- Holds an absolute encoder beside a robot arm's roll joint, and guides the spindle that lifts its drive up to a small belt pulley.
- Datum: the arm's axis, with z = 0 on the underside of the joint's flange.
- Flange: 51 mm radius, M3 threads at (-44, ±6). Above it the joint has the same radius; below it the arm's tube has 35 mm. Heads of the joint's M4 screws, 7 mm across and 4 mm high, hang under the flange at (-43.4, ±18).
- Encoder: 30 mm across, from z = 0 to 32, on an axis at x = -69.15. Its 6 mm shaft rises to z = 45.3. Three M3 threads in its foot on a 20 mm circle, at 30°, 150° and 270° from +x; its plug leaves toward +y.
- Spindle: 12 mm, from z = 36.8 to 76.8, in a bush 14 mm outside and 8 long. Its set screw, at z = 41, must be reached.
- The belt is tightened by moving the whole unit 0.5 mm either way along x.
- Cover: inside at x = -100 up to z = 49, sloping in to -93 at z = 74.
- Load: belt tension only. 3 a year.

Encoder and spindle must stay in line, so one block holds both. It is milled from solid 6061-T6; at three a year a casting wouldn't pay.

A 3 mm sole carries the encoder. Its 21 mm wide tab reaches under the flange, where two slots give the 0.5 mm either way for the belt. The block itself starts at x = -53, 2 mm outside the joint.

The encoder's bay is 35 mm high and open toward +y for the plug; a 5 mm web closes the other side. Above it, the head runs up to z = 74, with a 14 mm bore for the bush at its top, close under the pulley.

A 15 mm slot rises from the bay to z = 48 and runs right through along x, so the encoder slides in with its shaft, and a key reaches the set screw. The upper rear edge has a 12 mm chamfer, because the cover slopes in there. A 9 mm hole also crosses the head.

The model, in CadQuery:

```python
"""Arm bracket. Holds the upper arm's absolute encoder under a block, in which the pulley's spindle runs.
Here z counts from the shoulder's axis: the flange's underside, z = 0 in the brief, is at z = 215."""

import cadquery as cq

CLEAR = {2.5: 2.9, 3: 3.4, 4: 4.5, 5: 5.5, 6: 6.6, 8: 9, 10: 11}
LEAD_IN = 0.4
BELT_TAKE_UP = 1
ROLL_BELT_CENTRES = 69.15  # GT2
SENSOR_D = 30
SENSOR_L = 32
SENSOR_PCD = 20
BRACKET_T = 3
SPINDLE_BUSH = (14, 8)
SENSOR_SLOT = CLEAR[3] + BELT_TAKE_UP  # sets an encoder's belt
TUBE_TOP = 225
TUBE_HEAD = 10
ARM_BRACKET_SCREWS = [(-44, -6), (-44, 6)]
ARM_BRACKET_X, ARM_BRACKET_Y, ARM_BRACKET_HEAD, ARM_BRACKET_WEB, ARM_BRACKET_TAB = (-92, -53), (-25, 16), (250, 289), 5, (-39, 21)  # the tab: its end and its width
ARM_BRACKET_BEVEL, ARM_BRACKET_EYE, ARM_BRACKET_SLOT, BRACKET_R = 12, (-82, 273, 9), (15, 263), 4.5  # the eye: x, z, diameter; the slot for the encoder's shaft: width, top

ARM_BRACKET_Z = TUBE_TOP - TUBE_HEAD - BRACKET_T

(x0, x1), (y0, y1), (under, top), (end, tab), (slot, roof) = ARM_BRACKET_X, ARM_BRACKET_Y, ARM_BRACKET_HEAD, ARM_BRACKET_TAB, ARM_BRACKET_SLOT
foot, axis = ARM_BRACKET_Z + BRACKET_T, -ROLL_BELT_CENTRES

sole = (
    cq.Workplane("XY", origin=(0, 0, ARM_BRACKET_Z))
    .polyline([(x0, y0), (x1, y0), (x1, -tab / 2), (end, -tab / 2), (end, tab / 2), (x1, tab / 2), (x1, y1), (x0, y1)])
    .close()
    .extrude(BRACKET_T)
    .edges("|Z")
    .filter(lambda e: abs(e.Center().y) < tab / 2 + 1)
    .fillet(BRACKET_R)
)
block = (
    cq.Workplane("XY", origin=(x0, y0, foot))
    .box(x1 - x0, y1 - y0, top - foot, centered=False)
    .faces(">Z")
    .edges("<X")
    .chamfer(ARM_BRACKET_BEVEL)
)
sensor_room = (
    cq.Workplane("YZ", origin=(x0, y0 + ARM_BRACKET_WEB, foot))
    .rect(2 * SENSOR_D, under - foot, centered=False)
    .extrude(-x0)
    .edges("|X")
    .fillet(BRACKET_R)
)
shaft_slot = (
    cq.Workplane("YZ", origin=(x0, 0, roof - SENSOR_L / 2))
    .rect(slot, SENSOR_L)
    .extrude(-x0)
    .edges("|X")
    .fillet(BRACKET_R)
)
bracket = sole.union(block).cut(sensor_room).cut(shaft_slot)

# Bore with a lead-in
bracket = (
    bracket.copyWorkplane(cq.Workplane("XY", origin=(axis, 0, top)))
    .cskHole(SPINDLE_BUSH[0], SPINDLE_BUSH[0] + 2 * LEAD_IN, 90, depth=top - under)
)
bracket = (
    bracket.copyWorkplane(cq.Workplane("XZ", origin=(0, y0, 0)))
    .pushPoints([ARM_BRACKET_EYE[:2]])
    .hole(ARM_BRACKET_EYE[2], y1 - y0)
)
bracket = (
    bracket.copyWorkplane(cq.Workplane("XY", origin=(0, 0, foot)))
    .pushPoints(ARM_BRACKET_SCREWS)
    .slot2D(SENSOR_SLOT, CLEAR[3])
    .cutBlind(-BRACKET_T)
)
bracket = (
    bracket.copyWorkplane(cq.Workplane("XY", origin=(axis, 0, foot)))
    .polarArray(SENSOR_PCD / 2, 150, 360, 3)
    .hole(CLEAR[3], BRACKET_T)
)

result = bracket
```
